Design the hand of a dial gauge with a 270 degree scale. It is fixed on a hub with a 2.2 mm shank and a 4.3 mm head. The scale's two rings of ticks lie between 12.2 and 17 mm from the centre, 2.2 mm below the hand. A zero pin, 1.1 mm in diameter, stands up through the hand's plane at 14.4 mm radius, and the hand rests its leading part against it. The lens's skirt begins at 22.7 mm radius. A hairspring holds the movement one way with only 0.017 N mm at rest, and the gauge is read in any position, so the hand's own weight must stay far below that torque. It should stand out against a white dial. 200,000 a year.

Weight out of balance would shift the reading as the gauge is tilted, so the hand is thin aluminium, 5052-H32, 0.4 mm thick. It is blanked flat from strip and painted black.

The blade is 19.5 mm long, which carries it over both rings and leaves 3.2 mm to the lens's skirt. It tapers from 2.2 mm to 0.6 mm, so the tip is narrow where it is read.

A tail balances it. The tail must pass inside the zero pin, whose near side is at 13.85 mm, so I stop it at 11.2 mm and widen it to 3 mm instead. It cancels about 70% of the blade's moment. What remains is about 0.0007 N mm, 4% of the hairspring's least torque.

A 5.9 mm boss surrounds the 2.3 mm hole and gives the hub's head a full seat.

The model, in FreeCAD:

```python
"""Pointer."""

import FreeCAD as App
import Part
from FreeCAD import Vector

POINTER_L, POINTER_TAIL, POINTER_BOSS, POINTER_T = 19.5, 11.2, 5.9, 0.4
TIP_W, BLADE_W, TAIL_W = 0.6, 2.2, 3
HUB_SHANK = 2.2
TENON_PLAY = 0.1

half = [(POINTER_L, TIP_W / 2), (0, BLADE_W / 2), (TAIL_W / 2 - POINTER_TAIL, TAIL_W / 2)]
outline = [*half, (-POINTER_TAIL, 0), *[(x, -y) for x, y in half[::-1]], half[0]]
blade = Part.Face(Part.makePolygon([Vector(x, y, 0) for x, y in outline])).extrude(Vector(0, 0, POINTER_T))
boss = Part.makeCylinder(POINTER_BOSS / 2, POINTER_T)
hole = Part.makeCylinder((HUB_SHANK + TENON_PLAY) / 2, POINTER_T)
pointer = blade.fuse(boss).cut(hole).removeSplitter()

result = pointer
Part.show(result)
```
